Halfway stops of a nozzle cylinder depend on this floating piston, which slides in an 80 mm bore and on a 35 mm stem. It must travel 22.5 mm between two faces. The rear face is the datum: a ring from 57.5 mm outward, with a 55 mm bore behind it. Two crossed slots, 10 mm wide and 2 mm deep, run across this face. The forward face is a step 49.8 mm ahead, open to 73 mm and leading into a 70.5 mm bore.

At home, the piston's nose must touch a cushion 59.8 mm ahead of the datum, inside a 54 mm recess of the front piston. Air enters ahead of the piston and behind it, and must spread even when it is seated. The full 80 mm bore ends 8.8 mm ahead of the datum. Air at 8.6 bar pushes with 3.5 kN either way; both stops need cushions. Build rate: 400 a year.

Faces 49.8 mm apart and 22.5 mm of travel leave 27.3 mm over the cushions. I use a 5 mm polyurethane ring on each side of a 17.3 mm crown. Each springs over a lip into its own groove.

The crown carries two thin U-cups in 5 mm grooves, because pressure comes from either side. A cone ahead of it passes through the step and ends in a 52 mm nose. Two crossed notches, 4 mm wide and 2 mm deep, let air spread under the nose. Behind the piston, the slots in the rear face let it past the cushion. What remains of the nose's face is about 700 mm², so 3.5 kN gives 5 MPa on the cushion it meets.

So short a crown would tilt by itself. The body is 61.8 mm long, with a seat for a 35 mm bushing on the stem and a seal near each end. It is turned from 6061-T6, milled for the notches and clear anodised.

CAD program (FreeCAD, mm):

```python
"""Middle piston. Origin at its nose, x toward the rear; at home the brief's datum lies at x = 59.8."""

import FreeCAD as App
import Part
from FreeCAD import Vector

PROJECTION = 120
MIDDLE_BORE = 80
STROKE, FIRST_STAGE = 44, 22.5  # pad to pad
PAD_T = 5
PAD_GROOVE = 5.2
CUP_L = 6
CUP_ROOM = 0.5
CUP_GROOVE = CUP_L + CUP_ROOM
BUSH_PLAY, BUSH_GRIP = 0.35, 0.1  # pressing in and the coats close a bushing's play to about 0.2
EDGE = 0.5
BODY_L = 153.8
NOSE_WALL = 5
BORE_STEP = 92.5
COLLAR_X = PROJECTION + NOSE_WALL + PAD_T + STROKE
COLLAR_L = 8
PISTON_L = 22
PISTON_X = COLLAR_X + COLLAR_L
FRONT_ROD_L = PISTON_X + PISTON_L
STEM_D = 35
STEM_FIT = STEM_D - 0.12  # the hard coats take 0.06 of it
RECESS_D, RECESS_LIP_L = 54, 1.5
MIDDLE_X = FRONT_ROD_L - RECESS_LIP_L - PROJECTION
TUBE_SPIGOT_L = 11.5
CONE_D, CONE_BASE_D, MIDDLE_D, MIDDLE_LIP_D, MIDDLE_LIP_L = RECESS_D - 2, 66, MIDDLE_BORE - 0.6, 52, 2
CROWN_X, CROWN_END = BORE_STEP + FIRST_STAGE + PAD_T - MIDDLE_X, BODY_L - TUBE_SPIGOT_L - PAD_T - MIDDLE_X
STEP_PAD_GROOVE, HOME_PAD_GROOVE = (CROWN_X - PAD_GROOVE, PAD_GROOVE, 63), (CROWN_END, PAD_GROOVE, 49)
MIDDLE_L = CROWN_END + PAD_T + MIDDLE_LIP_L
CROWN_CUP_L, CROWN_LAND, CROWN_WEB = 4.5, 2.3, 1.6
CROWN_GROOVE = CROWN_CUP_L + CUP_ROOM
CROWN_GROOVES = [(CROWN_X + CROWN_LAND + k * (CROWN_GROOVE + CROWN_WEB), CROWN_GROOVE, MIDDLE_BORE - 8) for k in range(2)]
STEM_LIP_L, STEM_SEAT = 4, 39
STEM_GROOVES = [(x, CUP_GROOVE, STEM_D + 8) for x in (STEM_LIP_L, MIDDLE_L - STEM_LIP_L - CUP_GROOVE)]
STEM_BUSH = dict(bore=STEM_FIT + BUSH_PLAY, outside=STEM_SEAT + BUSH_GRIP, length=35)
STEM_BUSH_END = STEM_LIP_L + CUP_GROOVE + STEM_BUSH["length"]
NOTCH_W, NOTCH_DEPTH = 4, 2
MIDDLE_CONE = [(0, CONE_D - 2 * EDGE), (EDGE, CONE_D), (3, CONE_D), (STEP_PAD_GROOVE[0] - 2, CONE_BASE_D),
               (CROWN_X, CONE_BASE_D), (CROWN_X, MIDDLE_D), (CROWN_END, MIDDLE_D)]
MIDDLE_TAIL = [(CROWN_END, MIDDLE_LIP_D), (MIDDLE_L - EDGE, MIDDLE_LIP_D), (MIDDLE_L, MIDDLE_LIP_D - 2 * EDGE)]
MIDDLE_INSIDE = [(0, STEM_SEAT + 1), (STEM_LIP_L + 1, STEM_SEAT + 1), (STEM_LIP_L + 2, STEM_SEAT),
                 (STEM_BUSH_END, STEM_SEAT), (STEM_BUSH_END, STEM_D + 1), (MIDDLE_L, STEM_D + 1)]


def turned(profile):
    """A round piece, half its section revolved about x."""
    points = [Vector(x, d / 2, 0) for x, d in profile]
    face = Part.Face(Part.makePolygon(points + points[:1]))
    return face.revolve(Vector(0, 0, 0), Vector(1, 0, 0), 360)


def cut_grooves(body, grooves, from_d):
    for x, width, d in grooves:
        body = body.cut(turned([(x, d), (x + width, d), (x + width, from_d), (x, from_d)]))
    return body


piston = turned(MIDDLE_CONE + MIDDLE_TAIL + MIDDLE_INSIDE[::-1])
piston = cut_grooves(piston, [STEP_PAD_GROOVE, *CROWN_GROOVES, HOME_PAD_GROOVE], MIDDLE_BORE)
piston = cut_grooves(piston, STEM_GROOVES, STEM_D)
# notches let the air past the pad
piston = piston.cut(Part.makeBox(NOTCH_DEPTH, MIDDLE_BORE, NOTCH_W, Vector(0, -MIDDLE_BORE / 2, -NOTCH_W / 2)))
piston = piston.cut(Part.makeBox(NOTCH_DEPTH, NOTCH_W, MIDDLE_BORE, Vector(0, -NOTCH_W / 2, -MIDDLE_BORE / 2)))

result = piston.removeSplitter()
Part.show(result)
```
